An open-fronted box hangs below a sewage sampler's instrument box and holds a can 160 wide, 256 high and 105 mm thick. From the centre of its outer back (x across, y up, z forward), four M6 bolts cross the top wall at x -108 and 45, z 30 and 70, and an 18 mm flange at x 88.5, z 56. M4 countersunk screws hold a divider (back: x -52, y 0 and ±90; end walls: x -52, z 85), side blocks (right wall: y 31 and -59, z 22.4 and 82.4) and a foot block (bottom wall: x 31 and 91, z 62.4). A knob's M4 stud enters the rim at x 131, y 0. The joint carries 190 N in damp sewer gas up to 50 °C. We need 200 a year. The same basic form must also serve as the instrument box, which takes an eight-screw sealed lid and a chassis on M3 screws 264 x 142 mm apart.

Two boxes per sampler make 400 mouldings a year, enough to pay for one ABS tool. The box is 280 x 300 x 105 mm with 3.5 mm walls and 1 degree of draft, so it leaves the tool along z without sliding cores.

The holes differ between the two uses, so they are drilled in a jig, square to the leaning walls: 6.6 mm for the bolts, 19 mm for the flange, and 4.5 mm with countersinks for the holder.

Eight columns at the rim take M4 inserts for the lid. Here the one at x 131, y 0 takes the knob. Solid columns 15 mm across would sink as they cool, so they are cored from the back up to 99 mm. Bosses on the floor rise to 7 mm and take M3 inserts for the chassis. The rim's 2 mm tongue is there for the lid's seal and does nothing in this box.

CAD program (FreeCAD, mm):

```python
"""Lower box, lying on its back: up is +z, toward the open front.
The moulding is drawn with its 300 mm side along x, and turned a quarter turn at the end."""

import FreeCAD as App
import Part
from FreeCAD import Vector
from math import cos, radians, sin, tan

BOX_L, BOX_W, BOX_H, BOX_R = 300, 280, 105, 9
WALL, DRAFT, BOX_GAP = 3.5, 1, 1
LOWER_Y = -BOX_GAP - BOX_L / 2
SCREW_IN, COLUMN_R, ROOM_R = 9, 7.5, 2  # lid screws from the edge; their columns; the room's corners
CORE_IN, CORE_D, CORE_H = 9.4, 10.4, BOX_H - 6  # the columns are cored from below
TONGUE_IN, TONGUE_W, TONGUE_H = 0.75, 1.5, 2
STUD_D, STUD_TOP = 8, 7  # mounting bosses on the floor
STUD_X, STUD_Y, STUD_ROW_X, STUD_ROW_Y = 132, 110, (32, 90), (37, 71)
LABEL_L = 202
LABEL_W = 178
SEAM_W, SEAM_DEEP = 1, 0.3  # a groove outlines a panel of LABEL_L x LABEL_W on the floor
JOINT_X, JOINT_Z = (-108, 45), (30, 70)
CAN_W = 160
CAN_T = 105
CAN_Z = WALL + CAN_T / 2
CAN_PLAY = 2.5
NECK_X = 53
DIVIDER_X = -52
DIVIDER_T = 10
DIVIDER_FLOOR_Y, DIVIDER_END_Z = (-90, 0, 90), 85  # screws
CAN_X = DIVIDER_X + DIVIDER_T / 2 + CAN_PLAY + CAN_W / 2
BLOCK_Y = (-120, -210)
SPACER_X = 61
BLOCK_H, SPACER_H, PAD_SCREWS = 98, 95, 60  # the blocks stand on the floor and the spacer on two bosses
SPACER_SCREW_UP = 8  # off its middle, so it fits one way up only
BLOCK_Z, SPACER_Z = WALL + BLOCK_H / 2, STUD_TOP + SPACER_H / 2
NOZZLE_X = CAN_X + NECK_X
NOZZLE_FLANGE_D = 18
SLOPE = tan(radians(DRAFT))
FLIP = App.Rotation(Vector(1, 0, 0), 180)


def mirrored(xs, ys):
    """Every (x, y) with its images in the other three quadrants."""
    return [(i * x, j * y) for x in xs for y in ys for i in (-1, 1) for j in (-1, 1)]


def lid_screws(inset=SCREW_IN):
    return [(i * (BOX_L / 2 - inset), j * (BOX_W / 2 - inset)) for i in (-1, 0, 1) for j in (-1, 0, 1) if i or j]


def on_wall(reach, facing, across, z):
    """A place on a box's outer wall: z points out of the wall, y up it."""
    out = Vector(cos(radians(facing)), sin(radians(facing)), 0)
    foot = out * (reach - (BOX_H - z) * SLOPE) + (Vector(across, 0, z) if facing % 180 else Vector(0, across, z))
    turn = App.Rotation(Vector(0, 0, 1), facing + 90) * App.Rotation(Vector(1, 0, 0), 90 + DRAFT)
    return App.Placement(foot, turn)


def shifted(place, x, y):
    """A place moved by x and y in its own plane."""
    return place * App.Placement(Vector(x, y, 0), App.Rotation())


LOWER_JOINTS = [on_wall(BOX_L / 2, 90, x, z) for x in JOINT_X for z in JOINT_Z]
NOZZLE_PASS = on_wall(BOX_L / 2, 90, NOZZLE_X, CAN_Z)
BLOCKS = [on_wall(BOX_W / 2, 0, y - LOWER_Y, BLOCK_Z - WALL * SLOPE) for y in BLOCK_Y]
SPACER = on_wall(BOX_L / 2, 270, SPACER_X, SPACER_Z - WALL * SLOPE)
DIVIDER_ENDS = [on_wall(BOX_L / 2, facing, DIVIDER_X, DIVIDER_END_Z) for facing in (90, 270)]
DIVIDER_FEET = [App.Placement(Vector(DIVIDER_X, y, 0), FLIP) for y in DIVIDER_FLOOR_Y]
BLOCK_HOLES = [(0, side * PAD_SCREWS / 2) for side in (-1, 1)]
SPACER_HOLES = [(side * PAD_SCREWS / 2, SPACER_SCREW_UP) for side in (-1, 1)]
BLOCK_SCREWS = [shifted(block, *hole) for block in BLOCKS for hole in BLOCK_HOLES]
SPACER_SCREWS = [shifted(SPACER, *hole) for hole in SPACER_HOLES]
SUNK = DIVIDER_FEET + DIVIDER_ENDS + BLOCK_SCREWS + SPACER_SCREWS
LOWER_HOLES = [(NOZZLE_PASS, NOZZLE_FLANGE_D + 1), *((joint, 6.6) for joint in LOWER_JOINTS)]
SINK_M4 = 9.2


def arc_outline(arcs, z):
    """A closed wire at height z: arcs (x, y, radius, start angle, sweep), joined by straight lines."""
    runs = []
    for x, y, r, start, sweep in arcs:
        angles = [radians(start + sweep * part) for part in (0, 0.5, 1)]
        runs.append([Vector(x + r * cos(a), y + r * sin(a), z) for a in angles])
    edges = []
    for run, following in zip(runs, runs[1:] + runs[:1]):
        edges.append(Part.Arc(*run).toShape())
        edges.append(Part.LineSegment(run[2], following[0]).toShape())
    return Part.Wire(edges)


def rounded_rectangle(length, width, r, z):
    x, y = length / 2 - r, width / 2 - r
    return arc_outline([(x, y, r, 0, 90), (-x, y, r, 90, 90), (-x, -y, r, 180, 90), (x, -y, r, 270, 90)], z)


def room_outline(grown, z):
    """The inside of a box at its rim, round the eight screw columns."""
    column, corner = COLUMN_R - grown, ROOM_R + grown
    beside = COLUMN_R + ROOM_R  # from a column's middle to the middle of the corner next to it
    arcs = []
    for facing in (0, 90, 180, 270):
        reach, half = (BOX_W / 2, BOX_L / 2) if facing % 180 else (BOX_L / 2, BOX_W / 2)
        at_wall, at_screw = reach - WALL - ROOM_R, reach - SCREW_IN
        end = half - SCREW_IN
        c, s = cos(radians(facing)), sin(radians(facing))
        for u, v, r, start, sweep in (
            (at_wall, beside - end, corner, -90, 90),
            (at_wall, -beside, corner, 0, 90),
            (at_screw, 0, column, 270, -180),
            (at_wall, beside, corner, -90, 90),
            (at_wall, end - beside, corner, 0, 90),
            (at_screw, end, column, 270, -90),
        ):
            arcs.append((u * c - v * s, u * s + v * c, r, start + facing, sweep))
    return arc_outline(arcs, z)


def room(grown, depth):
    """The drafted hollow under a rim at the box's height."""
    rim = room_outline(grown, BOX_H)
    floor = room_outline(grown - depth * SLOPE, BOX_H - depth)
    return Part.makeLoft([rim, floor], True, True)


def seal_band(inner, outer):
    """A strip along the rim, inside the lid screws."""
    return Part.Face(room_outline(outer, BOX_H)).cut(Part.Face(room_outline(inner, BOX_H)))


def core_outline(x, y, grown, z):
    """The hollow of the column at x, y: round toward the room, squarer where the column meets a wall."""
    half = CORE_D / 2 + grown
    arcs = []
    for i, j, start in ((1, 1, 0), (-1, 1, 90), (-1, -1, 180), (1, -1, 270)):
        at_wall = i * x * j * y < 0 if x and y else i * x + j * y > 0
        r = 1.5 + grown if at_wall else half - 0.3
        arcs.append((x + i * (half - r), y + j * (half - r), r, start, 90))
    return arc_outline(arcs, z)


def box_outside():
    inset = BOX_H * SLOPE
    rim = rounded_rectangle(BOX_L, BOX_W, BOX_R, BOX_H)
    foot = rounded_rectangle(BOX_L - 2 * inset, BOX_W - 2 * inset, BOX_R - inset, 0)
    box = Part.makeLoft([rim, foot], True, True)
    box = box.makeFillet(2, [e for e in box.Edges if e.BoundBox.ZMax < 0.01])
    for x, y in lid_screws(CORE_IN):
        sections = [core_outline(x, y, CORE_H * SLOPE / 2, 0), core_outline(x, y, 0, CORE_H)]
        box = box.cut(Part.makeLoft(sections, True, True))
    return box


def box_moulding():
    """The box as it leaves the mould."""
    down = Vector(0, 0, -1)
    studs = mirrored([STUD_X], STUD_ROW_Y + (STUD_Y,)) + mirrored(STUD_ROW_X, [STUD_Y])
    box = box_outside().cut(room(0, BOX_H - WALL))

    panel = Part.Face(rounded_rectangle(LABEL_L + SEAM_W, LABEL_W + SEAM_W, 2 + SEAM_W, WALL))
    seam = panel.cut(Part.Face(rounded_rectangle(LABEL_L - SEAM_W, LABEL_W - SEAM_W, 2, WALL)))
    box = box.cut(seam.extrude(down * SEAM_DEEP))

    tongue = seal_band(TONGUE_IN, TONGUE_IN + TONGUE_W).extrude(Vector(0, 0, TONGUE_H))
    bosses = [Part.makeCone(STUD_D / 2, STUD_D / 2 - 0.1, STUD_TOP - WALL, Vector(x, y, WALL)) for x, y in studs]
    box = box.fuse(tongue).multiFuse(bosses).removeSplitter()

    # for M3 heat-set inserts
    holes = [Part.makeCylinder(2, 5, Vector(x, y, STUD_TOP), down) for x, y in studs]
    # for M4 heat-set inserts
    holes += [Part.makeCylinder(2.5, BOX_H - CORE_H + 1, Vector(x, y, BOX_H), down) for x, y in lid_screws()]
    for hole in holes:
        box = box.cut(hole)
    return box


def drilled(shape, place, r):
    """The shape with a hole through its wall, down from the place."""
    hole = Part.makeCylinder(r, WALL + 1, Vector(0, 0, 0), Vector(0, 0, -1))
    return shape.cut(hole.transformed(place.toMatrix()))


box = box_moulding().rotated(Vector(0, 0, 0), Vector(0, 0, 1), 90)
for place, d in LOWER_HOLES:
    box = drilled(box, place, d / 2)
for place in SUNK:
    box = drilled(box, place, 2.25)
    sink = Part.makeCone(SINK_M4 / 2, 2.25, SINK_M4 / 2 - 2.25, Vector(0, 0, 0), Vector(0, 0, -1))
    box = box.cut(sink.transformed(place.toMatrix()))

result = box
Part.show(result)
```
